- Sits on a drone propeller's hub, under the heads of the two screws that hold the propeller on.
- Hub: carbon composite, 23 mm across, with two 3.2 mm holes 12 mm apart and a 4 mm hole in the centre.
- The motor shaft ends 0.5 mm below the hub's outer face.
- Screws: M3 × 25 button heads, 5.7 mm across, tightened to 1 N m.
- Under the cover they pass 15.5 mm of propeller and adapter, then enter a thread 7.5 mm deep. The motor's fixed bearing tube lies 1 mm beyond that thread.
- Turns at up to 7,000 rpm.
- Yearly need: 400.

Each screw pulls about 1,670 N. A bare head would press on the composite at about 95 MPa. A stiff disc under both heads spreads that over some 280 mm², about 12 MPa.

I laser-cut it from 6061-T6 sheet, 20 mm across. That covers both heads and stays inside the 23 mm hub. The shaft stops below the hub's face, so the disc needs no centre hole, only two 3.4 mm screw holes.

Thickness sets how far the screws reach. At 3 mm they enter the thread by 25 − 3 − 15.5 = 6.5 mm, more than two diameters, and end 1 mm inside it. Below 2 mm they would come out toward the bearing tube.

The part in CadQuery (millimetres):

```python
"""Propeller cover."""

import cadquery as cq

CLEAR = {3: 3.4, 4: 4.5, 6.35: 6.6, 8: 8.2, 10: 10.2}
ADAPTER_D = 19
PROP_SCREWS = 12
COVER_T = 3
PROP_HOLES = [(side * PROP_SCREWS / 2, 0) for side in (1, -1)]


cover = (
    cq.Workplane("XY")
    .circle(ADAPTER_D / 2 + 0.5)
    .extrude(COVER_T)
    .faces(">Z")
    .workplane(origin=(0, 0, COVER_T))
    .pushPoints(PROP_HOLES)
    .hole(CLEAR[3])
)

result = cover
```
